We need the right side wall of a forklift's rear body. It closes the body, ties its frame together and takes knocks from pallets. Measure y from the load axle (rear negative), z from the floor and x from the middle.

- Below: a 20 mm leg plate, x 430 to 450. Its top edge is at z 205 from y −720 to a knee at −900, then rises in a straight slope to 260 at −1360. A 2,000 radius rounds the knee.
- Behind that: a 10 mm skirt, outer face x 445, top z 275.
- Front wall: ends at x 435. Its face is upright at y −720 up to z 205, then curves back at radius 3,300 to a 13° lean, up to z 970.
- Bulkhead at y −1110 and a shelf at z 880 to 895 also end at x 435. The shelf carries a sensor post.
- Plastic covers lie inside x 434. Their crest is z 1088 at y −1270, falling 6° forward.

Indoor use, 300 a year.

The wall has to join five welded neighbours and look clean beside the covers. Plate 10 mm thick fills exactly the step between the ends of front wall, bulkhead and shelf at x 435 and the skirt's face at x 445. It needs no bend, so I laser-cut it flat from S235, which welds easily and is stiff enough to shrug off a pallet corner.

The lower edge copies the leg plate's line and then steps up onto the skirt. The front edge follows the front wall's curve and lean. On top, the edge runs parallel to the cover's 6° slope, 36 mm under its crest, so the cover's flank sits behind steel and only its shoulder shows.

The rear edge is mine to choose. It stands at y −1390 and sweeps forward above about z 620 with a large radius. At its foot a 40 mm radius leads into a low lip along the skirt, so the weld does not end at a sharp corner. There are no openings. The piece weighs about 40 kg.

The model, in CadQuery:

```python
"""Right wall. y and z are the brief's; x runs outward from the wall's inner face, which stands 435 from the middle."""

import math
import cadquery as cq

WALL = 10
LEG_KNEE = -900
LEG_REAR = -1360
LEG_TOP = 205
LEG_HEEL = 260
BODY_FRONT = -720
FRONT_R = 3300
FRONT_LEAN = 13
FRONT_KNEE = LEG_TOP + FRONT_R * math.tan(math.radians(FRONT_LEAN / 2))
SKIRT_TOP = 275
SEAM_Y = -1270
CREST = 1088
LID_SLOPE = 6


def tan(degrees):
    return math.tan(math.radians(degrees))


def outline(*corners):
    """A closed wire in y, z through corners (u, v), or (u, v, radius) where they are rounded."""
    points, turns = [cq.Vector(*c[:2]) for c in corners], []
    for k, (corner, here) in enumerate(zip(corners, points)):
        back = (points[k - 1] - here).normalized()
        on_ = (points[(k + 1) % len(points)] - here).normalized()
        r, half = sum(corner[2:]), back.getAngle(on_) / 2
        crest = here + (back + on_).normalized() * (r / math.sin(half) - r) if r else None
        turns.append((here + back * (r / math.tan(half)), crest, here + on_ * (r / math.tan(half))))

    pen = turns[0][0]
    wire = cq.Workplane("YZ").moveTo(pen.x, pen.y)
    for start, crest, finish in turns:
        if (start - pen).Length > 1e-4:
            wire = wire.lineTo(start.x, start.y)
        if crest is not None:
            wire = wire.threePointArc((crest.x, crest.y), (finish.x, finish.y))
        pen = finish
    return wire.close()


def front_y(z):
    """The leaning upper part of the body's front."""
    return BODY_FRONT - (z - FRONT_KNEE) * tan(FRONT_LEAN)


def side_outline():
    edge, top = -1390, lambda y: CREST - 36 - (y - SEAM_Y) * tan(LID_SLOPE)
    return outline((BODY_FRONT, LEG_TOP), (BODY_FRONT, FRONT_KNEE, FRONT_R), (front_y(1004), 1004, 55), (edge + 28, top(edge + 28), 80),
                   (edge, 760, 3000), (edge, SKIRT_TOP + 6, 40), (edge - 45, SKIRT_TOP + 6), (edge - 45, SKIRT_TOP), (LEG_REAR + 1, SKIRT_TOP),
                   (LEG_REAR + 1, LEG_HEEL + 5), (LEG_REAR, LEG_HEEL), (LEG_KNEE, LEG_TOP, 2000))


result = side_outline().extrude(WALL)
```
